We need a stiffener that keeps the feet and heads of a robot's posts square, so that the dishes between them don't sway. Four are used in each robot, 8,000 a year: two under a 6 mm deck and two on top of a 5 mm head plate. All should be the same piece.

Measure along the beam from its middle, and across from its centre line. Each post end has two M6 threads, at ±236 along and ±14 across. On the centre line, columns or screws meet it at −114, 70 and 205, and the deck is tied to it at −20 and 130, all M6.

A 100 N push on the head puts about 9 Nm into the beam at each post. The room is 52 mm wide, 45 mm high and 492 mm long. On the head plate a screen leans over one end: its back is 254 mm from the middle at the plate, and 236 mm at 40 mm above it.

Stiffness decides this part, since 9 Nm is a small load. A stock 6063 channel, 50 × 40 × 3 mm, has a second moment of about 61,000 mm⁴; a 50 mm strip of the 6 mm deck has 900. Its flat web lies on the deck, and the open side leaves screw heads and nuts within reach. The stress at the flanges' edges stays near 4 MPa.

The beam is 486 mm long, which puts 7 mm of web beyond the post screws' centres. Square ends would hit the leaning screen: at 40 mm height its back is at 236 mm and the beam would reach 243 mm. The ends are therefore bevelled by 25 degrees, to 224 mm at the flanges' edges, and the piece fits all four places.

Sawing and one drill jig make it. All nine holes are 6.6 mm.

The model, in CadQuery:

```python
"""Deck beam. A channel from post to post, under the upper deck and over the head plate: it holds the posts' ends square. z = 0 is the back of its web."""

import math
import cadquery as cq

BEAM_W, BEAM_H, BEAM_T, BEAM_L, BEAM_SLANT = 50, 40, 3, 486, 25
BEAM_COLUMNS_Y, BEAM_TIES_Y = (-114, 70, 205), (-20, 130)
POST_X = 67
POST_Y = 226
POST_DEPTH = 20
POST_PORT = 14
CLEAR = {3: 3.4, 4: 4.5, 5: 5.5, 6: 6.6}        # clearance holes


def tan(a):
    return math.tan(math.radians(a))


def both(points):
    """The points and their mirror images across x = 0."""
    return [(s * p[0], *p[1:]) for p in points for s in (1, -1)]


def four(x, y):
    return both([(x, y), (x, -y)])


FRONT = "XZ"                                                    # x along the beam and z up from its web; the normal is -y, across the beam
UPPER_COLUMNS, BEAM_TIES = (both([(POST_X, y) for y in row]) for row in (BEAM_COLUMNS_Y, BEAM_TIES_Y))
PORTS = [(x + s * POST_PORT, y) for x, y in four(POST_X, POST_Y + POST_DEPTH / 2) for s in (1, -1)]
BEAM_HOLES = [(y, x - POST_X) for x, y in PORTS + UPPER_COLUMNS + BEAM_TIES if x > 0]

end, top = BEAM_L / 2, BEAM_L / 2 - BEAM_H * tan(BEAM_SLANT)
web_top = cq.Workplane("XY", origin=(0, 0, BEAM_T))
beam = (
    cq.Workplane(FRONT)
    .polyline([(-end, 0), (end, 0), (top, BEAM_H), (-top, BEAM_H)])
    .close()
    .extrude(BEAM_W / 2, both=True)
    .cut(web_top.box(BEAM_L, BEAM_W - 2 * BEAM_T, BEAM_H, centered=(True, True, False)))
    .copyWorkplane(web_top)
    .pushPoints(BEAM_HOLES)
    .hole(CLEAR[6])
)

result = beam
```
